The tail of our delivery robot needs one dark panel for its rear camera, two sonars and two red lamps.

Datum: the panel's centre on the outer skin. The rear shell is 3 mm thick, bowed to 1,800 mm in plan, with a round-ended opening of 326 x 60 mm.

- Camera at the centre: 14 mm barrel, 22 mm square body behind, 190 degree view.
- Sonars at 94 mm to each side: 15 mm barrels, square to the skin.
- Lamps: a red lens, 2.5 mm thick and 7.7 mm wide, runs round each end of the opening from 45 mm outward.
- Lamp boards: 1.6 mm thick, LED face 11 mm under the skin, each on three 2.9 x 9.5 mm tapping screws at 56 mm out, 17 mm up and down, and at 144 mm out.

No light may leak between lamp and camera. IP55, 150 a year.

Seats, lamp housings and a bowed skin in one piece suit printing in PA12; a mould for 150 a year would not pay. Dyed dark, it also stops stray light.

The panel sits flush in the opening with a 0.3 mm gap, and a 5 mm lap behind the shell takes the adhesive. It is 5 mm thick. A rebate of 2.55 mm holds each lens and its bond. Under the lens runs a slot with 1.9 mm walls, down to the board, which closes it as a light chamber. One web crosses each chamber at its tip. Bosses of 7 mm with 2.3 mm holes take the tapping screws.

The camera stands on a pod 3 mm proud with 45 degree sides, which keeps more of the skin out of its wide view. A 23 mm pocket behind lets its body follow, so the wall stays 5 mm there. Barrel seats have 0.1 mm of play.

The printer alone does not hold these fits. Printed PA12 strays by about 0.3 mm, or 0.3% of longer sizes: 1 mm over the panel's 325.4 mm, where the two end gaps leave 0.6 mm. So before anything is bonded, the rim and the lenses are dressed to the opening, and tight seats are reamed to 14.1 and 15.1 mm.

The model, in build123d:

```python
"""Rear window. The origin is the robot's: the panel's centre on the outer skin lies at (0, 429, 445), y points out of the tail and z up."""

import functools
import math
from build123d import *

WALL = 3
DRAFT = 3
BOND = 0.05
TAIL_BOW = 1800
CROWN_Z = 571
PANEL_SIZE = (406, 268, 45)
PANEL_Z = 381
PANEL_RIM_Y = 402
PANEL_Y = 429
PANEL_R = 10
PANEL_BEVEL = (20, 3)
REAR_WINDOW, REAR_WINDOW_Z, TAIL_LAMP_W, TAIL_LAMP_X, TAIL_LAMP_T = (326, 60), 445, 8, 45, 2.5
CAMERA_POD, CAMERA_POD_H = (36, 36, 9), 3
TAIL_BOARD_SUNK = 11
TAIL_WALL = 1.9
TAIL_CHAMBER_H = 6.5
TAIL_SCREWS = [(-48, 17), (-48, -17), (40, 0)]
INLAY_T, INLAY_GAP, INLAY_LAP = 5, 0.3, 5
BOARD_T = 1.6
X, Y, Z = Vector(1, 0, 0), Vector(0, 1, 0), Vector(0, 0, 1)
SIDES = (1, -1)
CUT, KEEP = Mode.SUBTRACT, Mode.INTERSECT


def tan(a):
    return math.tan(math.radians(a))


def at(point, way=Z, side=None):
    """A place whose z runs along way and whose x runs along side."""
    return Location(Plane(Vector(point), x_dir=side, z_dir=way))


REAR_SONAR_X = 94
CAMERA_D, SONAR_D, SEAT_PLAY = 14, 15, 0.1
TAIL_BOARD_X = (TAIL_LAMP_X + REAR_WINDOW[0] / 2) / 2


def on_panel(x, sunk=0):
    way = Vector(x, math.sqrt(TAIL_BOW**2 - x**2), 0) / TAIL_BOW
    return at(Vector(0, PANEL_Y - TAIL_BOW, REAR_WINDOW_Z) + way * (TAIL_BOW - sunk), way, Z)


TAIL_PLACES = [on_panel(s * TAIL_BOARD_X, TAIL_BOARD_SUNK + BOARD_T) * Rot(0, 0, 90 * s) for s in SIDES]


def rounded(w, h, r, centre=(0, 0), grow=0):
    with BuildSketch(mode=Mode.PRIVATE) as sketch, Locations(centre):
        RectangleRounded(w + 2 * grow, h + 2 * grow, r + grow)
    return sketch.sketch


def oblong(w, h, centre=(0, 0), grow=0):
    with BuildSketch(mode=Mode.PRIVATE) as sketch, Locations(centre):
        SlotOverall(w + 2 * grow, h + 2 * grow) if w > h else Circle(h / 2 + grow)
    return sketch.sketch


def grown(shape, by):
    return Face(shape.face().outer_wire().offset_2d(by))


def along_y(sketch, y0, y1, mode=Mode.ADD):
    """Extrudes a sketch in (x, z)."""
    extrude(Plane.XZ.offset(-y0) * sketch, y1 - y0, dir=Y, mode=mode)


def along_z(sketch, z0, z1, mode=Mode.ADD):
    extrude(Plane.XY.offset(z0) * sketch, z1 - z0, dir=Z, mode=mode)


def block(x0, x1, y0, y1, z0, z1, mode=Mode.ADD):
    with Locations(((x0 + x1) / 2, (y0 + y1) / 2, (z0 + z1) / 2)):
        Box(abs(x1 - x0), abs(y1 - y0), abs(z1 - z0), mode=mode)


def rods(points, way, d, length, mode=Mode.ADD):
    with Locations(*[at(p, way) for p in points]):
        Cylinder(d / 2, length, align=(Align.CENTER, Align.CENTER, Align.MIN), mode=mode)


def on_z(z, points):
    return [(p[0], p[1], z) for p in points]


@functools.cache
def panel_body(inset):
    skirt = 10
    with BuildPart(mode=Mode.PRIVATE) as body:
        rim = Plane((0, PANEL_RIM_Y - skirt, PANEL_Z), x_dir=X, z_dir=Y)
        extrude(rim * rounded(*PANEL_SIZE, grow=skirt * tan(DRAFT) - inset), 50, taper=DRAFT)
        rods([(0, PANEL_Y - TAIL_BOW, 0)], Z, 2 * (TAIL_BOW - inset), CROWN_Z, KEEP)
        field = body.faces().sort_by(Axis.Y)[-1]
        chamfer(field.edges(), *(size * (1 - inset / PANEL_BEVEL[0]) for size in PANEL_BEVEL), reference=field)
        field = body.faces().sort_by(Axis.Y)[-1]
        fillet([e for e in body.edges() if e.bounding_box().min.Y > PANEL_RIM_Y and e.distance_to(field) > 1], PANEL_R - inset)
    return body.part


def tail_lamp_loop():
    with BuildSketch(mode=Mode.PRIVATE) as sketch:
        add(oblong(*REAR_WINDOW, (0, REAR_WINDOW_Z), -INLAY_GAP))
        add(oblong(*REAR_WINDOW, (0, REAR_WINDOW_Z), -TAIL_LAMP_W), mode=CUT)
        split(bisect_by=Plane.YZ.offset(TAIL_LAMP_X))
    return sketch.sketch


def tail_end(grow, back=0):
    """One end of the rear window's outline, about the middle of its lamp board."""
    with BuildSketch(mode=Mode.PRIVATE) as sketch:
        add(oblong(*REAR_WINDOW, (-TAIL_BOARD_X, 0), grow))
        split(bisect_by=Plane.YZ.offset(TAIL_LAMP_X - TAIL_BOARD_X - back))
    return sketch.sketch


def inlay(body, extruder, shown, lap, start, end):
    """A window that is flush with the skin, with a lap to bond behind the shell."""
    with BuildPart(mode=Mode.PRIVATE) as back:
        extruder(lap, start, end)
        add(body(WALL + BOND), mode=KEEP)
    extruder(shown, start, end)
    add(body(0), mode=KEEP)
    add(back.part)
    add(body(INLAY_T), mode=CUT)


def seats(places, d):
    with Locations(*places):
        Cylinder((d + SEAT_PLAY) / 2, 4 * INLAY_T, mode=CUT)


with BuildPart(mode=Mode.PRIVATE) as rebate:
    along_y(grown(tail_lamp_loop(), 0.2), PANEL_RIM_Y, PANEL_Y + 1)
    add(panel_body(TAIL_LAMP_T + BOND), mode=CUT)
    mirror(about=Plane.YZ)
# A light chamber runs under the whole of each lens, with one web at its tip; the lamp board closes it
inner = -TAIL_LAMP_W - INLAY_GAP
with BuildPart(mode=Mode.PRIVATE) as walls:
    along_z(tail_end(0) - tail_end(inner), BOARD_T, BOARD_T + TAIL_CHAMBER_H)
    rods(on_z(BOARD_T, TAIL_SCREWS), Z, 7, TAIL_CHAMBER_H)
with BuildPart(mode=Mode.PRIVATE) as chamber:
    along_z(tail_end(-TAIL_WALL, -TAIL_WALL) - tail_end(inner + TAIL_WALL), 0, 2 * TAIL_BOARD_SUNK)
    block(0, TAIL_BOARD_X, -TAIL_WALL / 2, TAIL_WALL / 2, 0, 2 * TAIL_BOARD_SUNK, CUT)
    rods(on_z(BOARD_T, TAIL_SCREWS), Z, 2.3, 8.6)
with BuildPart() as part:
    inlay(panel_body, along_y, oblong(*REAR_WINDOW, (0, REAR_WINDOW_Z), -INLAY_GAP), oblong(*REAR_WINDOW, (0, REAR_WINDOW_Z), INLAY_LAP), PANEL_RIM_Y, PANEL_Y + 1)
    add(rebate.part, mode=CUT)
    for place in TAIL_PLACES:
        add(place * walls.part)
        add(place * chamber.part, mode=CUT)
    extrude(on_panel(0, 1) * rounded(*CAMERA_POD), CAMERA_POD_H + 1, taper=45)
    extrude(on_panel(0, INLAY_T - CAMERA_POD_H) * rounded(23, 23, 3), -INLAY_T, mode=CUT)
    seats([on_panel(0)], CAMERA_D)
    seats([on_panel(s * REAR_SONAR_X) for s in SIDES], SONAR_D)

result = part.part
```
